Two saddles on the deck of an underwater vehicle carry an anodised aluminium bottle, 110 mm in diameter and 3.5 kg. We need the part that holds the bottle down on each of them, 24 a year.

Each saddle is 20 mm thick along the bottle and ends 0.5 mm below the bottle's axis. There it has upward M6 threads, 17 mm deep, 66 mm to either side of the axis. The screws in stock are M6 × 50. The bottle must come out for service with a hex key alone. Its anodising is its only coating in sea water, so it must not be scratched. Reckon with twice its weight, as the vehicle is snatched out of the water.

The load is small, 2 × 3.5 × 9.81 = 69 N over two clamps. What decides here is the anodising. Acetal does not scratch it, and puts no second metal against it in the sea.

The clamp is an arch routed from 20 mm plate, as thick as the saddle. Its band is 10 thick over the 110 bore. It stops 0.5 above the axis, which leaves a gap of 1 mm to the saddle, so the screws tighten on the bottle.

The ears end 35 above the bottle's axis, and are 34.5 high. An M6 × 50 screw then reaches 14.5 into a thread 17 deep, and does not touch bottom. Their 6.6 holes keep 7.7 of wall to the bore.

Fillets of 7 join ears and arch. Two screws free each clamp, and the bottle lifts off its saddles.

The model, in CadQuery:

```python
"""Bottle clamp. The bottle's axis is the z axis, and y is up."""

import cadquery as cq

SIDES = (-1, 1)
CLEAR = {2: 2.4, 3: 3.4, 4: 4.5, 5: 5.5, 6: 6.6, 8: 9, 12: 13}
SPLIT = 0.5  # each half of a clamp stops this far short of the middle
BOTTLE_OD = 110
SADDLE_T, SADDLE_WALL, SADDLE_EAR = 20, 10, 35


def clamp_screw(diameter, wall):
    """From the bore's axis to a clamp's screws."""
    return diameter / 2 + wall + (1 if wall == SADDLE_WALL else 0)


diameter = BOTTLE_OD
wall = SADDLE_WALL
ear = SADDLE_EAR
thickness = SADDLE_T

screw = clamp_screw(diameter, wall)

bore = cq.Workplane("XY").circle(diameter / 2).extrude(thickness, both=True)
upper_half = cq.Workplane("XY", origin=(0, SPLIT, 0)).box(
    4 * screw, 2 * screw, 2 * thickness, centered=(True, False, True)
)
screw_holes = (
    cq.Workplane("XZ")
    .pushPoints([(s * screw, 0) for s in SIDES])
    .circle(CLEAR[6] / 2)
    .extrude(diameter, both=True)
)

cap = (
    cq.Workplane("XY")
    .circle(diameter / 2 + wall)
    .extrude(thickness / 2, both=True)
    .union(cq.Workplane("XY").box(2 * (screw + 7), 2 * ear, thickness))
    .edges("|Z")
    .filter(lambda e: abs(e.Center().x) < screw and abs(e.Center().y) > 1)
    .fillet(7)
    .cut(bore)
    .intersect(upper_half)
    .cut(screw_holes)
)

result = cap
```
